This rod is the backbone of a toy boat's oar: it turns in a crank and carries everything outboard of it. From the crank's outer face, the crank's 4.5 mm hole is 9.1 mm deep and the boat's body begins 11 mm in; going outward, two 10 mm sleeves stand either side of a 5.5 mm coupler whose inner face is at 18 mm, and the blade's inner face is at 41 mm. Sleeves and coupler have hexagon sockets for 5.3 mm over corners, the blade one for 4.55 mm, each with its corners rounded on a circle 0.05 mm smaller so that it grips, and all must stay keyed together; the coupler swings from about level to 52° down, with a socket corner square to its length. The finished oar weighs 10 g with its mass centre 42 mm out, it works in water, a child snaps it in, and 200,000 are made yearly.

The inner end must snap into the crank, turn freely and carry an overhung oar. It is a 4.3 mm shank with a barb just beyond the 9.1 mm hole, ending 0.6 mm short of the body. Only the inner 6.4 mm is slit, so the part at the hole's mouth, where bending is greatest, stays solid. The slit lies level when the coupler does, and the weight then rests on the prongs' round backs. The inner bearing force is 0.098 x 42 / 9.1 = 0.45 N. At 5 mm from the slit's root, on a prong with a modulus of about 0.9 mm³, it makes roughly 2.5 MPa.

Outboard, a 6.4 mm shoulder sets the stack of sleeve, coupler and sleeve. They share a long hexagon that grips on one short land for each piece, so none has to be forced along the whole rod. A smaller hexagon keys the blade. ABS is moulded with the parting line along the axis.

CAD program (FreeCAD, mm):

```python
"""Oar rod. Sleeve, coupler and sleeve stack against its shoulder, each on a land of its own.

z runs outward from 0.1 mm outside the crank's outer face; BODY_X, CRANK_X and BLADE_X are measured from the boat's middle."""

import math
import FreeCAD as App
import Part
from FreeCAD import Vector

NIP = 0.05
PLAY = 0.2
END_PLAY = 0.1
GRIP = 2.9
HOLE = 4.5
LINK_T = 5.5
MID_T = LINK_T / 2
HEX_D = HOLE + NIP
ROD_D = 5.3
BARB_D = 5.1
BARB_L = 1.2
BARB_W = 2.8
PIN_D = 5.6
PIN_GAP = 9.0
SLEEVE_L = 10.0
BODY_X = 21.0
CRANK_X = 24.8
CRANK_T = 7.2
BLADE_X = 73.0
ROD_RING_L, ROD_SHOULDER = 1.6, (6.4, 1.0)
OAR_BEARING_L, OAR_SPLIT = 9.1, (1.1, 6.4)

ROD_X = CRANK_X + CRANK_T + END_PLAY
ROCKER_X = BODY_X + LINK_T + PIN_GAP
COUPLER_X = ROCKER_X + LINK_T + PIN_GAP


def disc(d, z0, z1):
    return Part.makeCylinder(d / 2, z1 - z0, Vector(0, 0, z0))


def hexagon(d, z):
    corners = [Vector(d / 2 * math.cos(math.radians(a)), d / 2 * math.sin(math.radians(a)), z) for a in range(0, 360, 60)]
    return Part.makePolygon(corners + corners[:1])


def hex_prism(d, z0, z1, lean=0):
    """A hexagon extruded from z0 to z1; its sides lean in toward z1."""
    if lean:
        inset = (z1 - z0) * math.tan(math.radians(lean)) / math.cos(math.radians(30))
        return Part.makeLoft([hexagon(d, z0), hexagon(d - 2 * inset, z1)], True, True)
    return Part.Face(hexagon(d, z0)).extrude(Vector(0, 0, z1 - z0))


def hex_end(z0, z1, d=HEX_D, lands=((0, GRIP),)):
    """A hexagon, chamfered at z1. Its corners grip a socket's rounded corners on the ramped lands, measured from z0, and slide freely elsewhere."""
    length, free = z1 - z0, d / 2 - NIP
    chamfer = Part.makeCone(free - 0.4 + length * 0.5 / 0.6, free - 0.4, length, Vector(0, 0, z0))
    solids = [hex_prism(2 * free, z0, z1).common(chamfer)]
    for start, end in lands:
        crest = z0 + min(end, length - 0.8)
        solids.append(hex_prism(d, z0 + start, crest))
        solids.append(hex_prism(d, crest, crest + 0.2, 20))
    return solids


def split_end(z0, length, split, shank=HOLE - PLAY):
    """The split, barbed end that snaps through the crank, whose outer face lies END_PLAY beyond z0; length is the hole's depth plus BARB_L; the barb's 45 degree back lets it be pulled out."""
    barb, tip = z0 - (length - BARB_L + 2 * END_PLAY), z0 - (length + 2 * END_PLAY)
    back = (BARB_D - HOLE) / 2
    crest = barb - back
    head = Part.makeCone(HOLE / 2 - 0.3, BARB_D / 2, crest - 0.1 - tip, Vector(0, 0, tip)).multiFuse([
        disc(BARB_D, crest - 0.1, crest),
        Part.makeCone(BARB_D / 2, HOLE / 2, back, Vector(0, 0, crest)),
    ])
    head = head.common(Part.makeBox(2 * HOLE, BARB_W, barb - tip, Vector(-HOLE, -BARB_W / 2, tip)))

    r, top = split[0] / 2, tip + split[1]
    left, right = Vector(-r, -HOLE, top - r), Vector(r, -HOLE, top - r)
    sides = [left, Vector(-r, -HOLE, tip - 1), Vector(r, -HOLE, tip - 1), right]
    edges = [Part.LineSegment(a, b).toShape() for a, b in zip(sides, sides[1:])]
    edges.append(Part.Arc(right, Vector(0, -HOLE, top), left).toShape())
    slot = Part.Face(Part.Wire(edges)).extrude(Vector(0, 2 * HOLE, 0))
    return disc(shank, barb, z0).fuse(head).cut(slot)


shoulder, blade = COUPLER_X - SLEEVE_L - ROD_X, BLADE_X - ROD_X
stack, lands = 2 * SLEEVE_L + LINK_T, [(z - GRIP / 2, z + GRIP / 2) for z in (SLEEVE_L - GRIP, SLEEVE_L + MID_T, SLEEVE_L + LINK_T + GRIP)]

ring = disc(ROD_D - 2 * NIP, blade - ROD_RING_L, blade)
ring = ring.makeFillet(0.2, [e for e in ring.Edges if e.CenterOfMass.z > blade - 0.001])

rod = disc(PIN_D, 0, ROD_RING_L).multiFuse([
    disc(ROD_D - 0.3, 0, shoulder),
    disc(ROD_SHOULDER[0], shoulder - ROD_SHOULDER[1], shoulder),
    *hex_end(shoulder, shoulder + stack, ROD_D, lands),
    disc(HOLE, shoulder + stack - 1, blade - 1),
    hex_prism(ROD_D, blade - ROD_RING_L, blade).common(ring),
    *hex_end(blade, blade + LINK_T - 0.5),
    split_end(0, OAR_BEARING_L + BARB_L, OAR_SPLIT),
])

result = rod.removeSplitter()
Part.show(result)
```
